- Top of a levelling pedestal, carrying the corners of four floor panels. Datum: centre of its top face, where two grid lines cross.
- On top: a 2 mm pad, 70 mm square, slotted 6.6 mm wide along each grid line from 16 mm outward. Panel feet drop onto it, their sides 3 mm from the grid lines, reaching 35 mm out. They may shift about 0.3 mm.
- Below: an M16 stud ending 34 mm down, and a 24 mm nut whose top is 80 mm down. The head turns on the stud for levelling, then locks.
- On each grid line: a tie tube, 18 mm wide inside, from 37 mm out; inner top face 9 mm down, open underneath to 61 mm out, M5 x 12 screw 50 mm out.
- One M5 earth connection.
- Load: 22 kN central, or 4.45 kN on one foot.
- 240,000 yearly.

Table, locators, arms and socket at 240,000 a year suit one die casting, in A380. The die parts under the 17 mm skirt.

- **Table:** 73 mm square at the skirt's edge, 4 mm thick and hollow beneath.
- **Lugs:** four, from 17 to 35 mm out, 6 mm thick at the root. Their 7 degree taper guides the feet and leaves 0.25 mm at the pad's top.
- **Arms:** 17.2 mm wide, 0.4 mm clear each side in the tie, ending at 59 mm. Each has 8 mm of M5 thread and two gussets sloping to the socket.
- **Socket:** reamed 16.05 mm for 46 mm, so the stud fits closely but turns. Its 25 mm end covers the nut's face: 22,000 / 213 mm² = 103 MPa, against 160 yield. A drafted hole above it saves metal.
- **Fins:** they stiffen the socket. One is 12 mm wide, to hold an M6 set screw that locks the stud and the M5 earth screw.

CAD program (CadQuery, mm):

```python
"""Head. A hollow table with four lugs and four arms, on a finned socket that stands on the adjusting nut."""

from math import cos, radians, sin, tan
import cadquery as cq

TABLE, TABLE_R, SKIRT_H = 73, 9, 17
TABLE_T, SKIRT_T = 4, 3
HEAD_DRAFT, LOW_DRAFT, POCKET_DRAFT = 1.5, 2, 3
HEAD_R, EDGE_R = 0.8, 0.6
LUG_FROM, LUG_TO, LUG_H, LUG_R = 17, 35, 8, 2
LUG_T, LUG_TAPER = 6, 7
ARM_TO, ARM_W, ARM_DROP, ARM_R = 59, 17.2, 9, 1
GUSSET_ANGLE = 33
GUSSET_T = 3.6
HEAD_H, SOCKET_D, SOCKET_DRAFT = 80, 25, 0.8
FIN_SPAN, FIN_T, FIN_R = 32, 6, 1.5
BORE_D, BORE_L = 16.05, 46  # reamed
CORE_D, CORE_DRAFT = 17, 1.6  # lightening hole under the pad
BOSS_TO, BOSS_W, BOSS_ANGLE = FIN_SPAN / 2, 12, 45  # one broad fin carries the set screw and the earth screw
SET_D = 6
SET_Z = 23 - HEAD_H
EARTH_Z = 9 - HEAD_H
SCREW_AT = 50
SCREW_D = 5


def lean(height, angle):
    return height * tan(radians(angle))


def rounded(length, width, radius, angle=0):
    """A rectangle with rounded corners."""
    return cq.Sketch().rect(length, width, angle).vertices().fillet(radius)


def level(z):
    """Picks the edges that lie flat at one height."""
    return lambda edge: abs(edge.Center().z - z) < 0.01


def make_gussets():
    """The two sloping ribs under one arm, from the socket to the arm's tip."""
    depth = lean(ARM_TO, GUSSET_ANGLE)
    skirt = (TABLE - SKIRT_T) / 2
    root, tip = GUSSET_T / 2 + lean(SKIRT_H, HEAD_DRAFT), GUSSET_T / 2 - lean(depth, HEAD_DRAFT)
    rib = (
        cq.Workplane("YZ")
        .polyline([(-root, 0), (-tip, -SKIRT_H - depth), (tip, -SKIRT_H - depth), (root, 0)])
        .close()
        .extrude(ARM_TO)
    )
    side = (
        cq.Workplane("XZ")
        .polyline([(0, -1), (0, -SKIRT_H - depth), (ARM_TO, -SKIRT_H), (skirt, -SKIRT_H), (skirt, -1)])
        .close()
        .extrude(ARM_W, both=True)
    )
    offset = (ARM_W - GUSSET_T) / 2
    return rib.translate((0, -offset, 0)).union(rib.translate((0, offset, 0))).intersect(side)


def on_boss(z):
    """A workplane on the head's axis whose normal points out through the broad fin."""
    out = (cos(radians(BOSS_ANGLE)), sin(radians(BOSS_ANGLE)), 0)
    return cq.Workplane(cq.Plane(origin=(0, 0, z), xDir=(0, 0, -1), normal=out))


machined = True

parting = cq.Workplane("XY", origin=(0, 0, -SKIRT_H))
socket_end = cq.Workplane("XY", origin=(0, 0, -HEAD_H))
gussets = make_gussets()

head = parting.placeSketch(rounded(TABLE, TABLE, TABLE_R)).extrude(SKIRT_H, taper=HEAD_DRAFT)
head = head.edges().filter(level(0)).fillet(HEAD_R)

# arms
for angle in (0, 90):
    arm = parting.placeSketch(rounded(2 * ARM_TO, ARM_W, ARM_R, angle))
    head = head.union(arm.extrude(SKIRT_H - ARM_DROP, taper=LOW_DRAFT))

# inner corners where the arms meet the skirt
head = (
    head.edges()
    .filter(
        lambda e: 1 - SKIRT_H < e.Center().z < 1 - ARM_DROP
        and (e.Center().x ** 2 + e.Center().y ** 2) ** 0.5 < TABLE / 2 + 1.5
    )
    .fillet(EDGE_R)
)

# hollow inside the skirt
hollow = parting.placeSketch(rounded(TABLE - 2 * SKIRT_T, TABLE - 2 * SKIRT_T, TABLE_R - SKIRT_T))
head = head.cut(hollow.extrude(SKIRT_H - TABLE_T, taper=POCKET_DRAFT))

for angle in (0, 90, 180, 270):
    head = head.union(gussets.rotate((0, 0, 0), (0, 0, 1), angle))

# socket with its fins, drawn with the broad fin along x
socket = (
    cq.Sketch()
    .circle(SOCKET_D / 2)
    .rect(FIN_SPAN, FIN_T)
    .rect(FIN_T, FIN_SPAN)
    .push([(BOSS_TO / 2, 0)])
    .rect(BOSS_TO, BOSS_W)
    .reset()
    .clean()
    .vertices()
    .fillet(FIN_R)
    .reset()
)
head = head.union(
    socket_end.placeSketch(socket)
    .extrude(HEAD_H - 1, taper=-SOCKET_DRAFT)
    .rotate((0, 0, 0), (0, 0, 1), BOSS_ANGLE)
)
head = head.edges().filter(level(-TABLE_T)).fillet(HEAD_R)

# lugs
lugs = (
    cq.Sketch()
    .parray((LUG_FROM + LUG_TO) / 2, 0, 360, 4)
    .rect(LUG_TO - LUG_FROM, LUG_T)
    .reset()
    .vertices()
    .fillet(LUG_R)
    .reset()
)
head = head.union(cq.Workplane("XY").placeSketch(lugs).extrude(LUG_H, taper=LUG_TAPER))
head = head.edges().filter(level(LUG_H)).fillet(EDGE_R)

core = cq.Solid.makeCone(
    CORE_D / 2,
    CORE_D / 2 + lean(HEAD_H - BORE_L, CORE_DRAFT),
    HEAD_H - BORE_L,
    pnt=cq.Vector(0, 0, BORE_L - HEAD_H),
)
head = head.cut(cq.Workplane(obj=core))

if machined:
    head = head.cut(socket_end.circle(BORE_D / 2).extrude(BORE_L))
    head = head.cut(
        cq.Workplane("XY", origin=(0, 0, -ARM_DROP))
        .polarArray(SCREW_AT, 0, 360, 4)
        .circle(SCREW_D / 2)
        .extrude(-SKIRT_H)
    )
    for d, z in ((SET_D, SET_Z), (SCREW_D, EARTH_Z)):
        head = head.cut(on_boss(z).circle(d / 2).extrude(SOCKET_D))

result = head
```
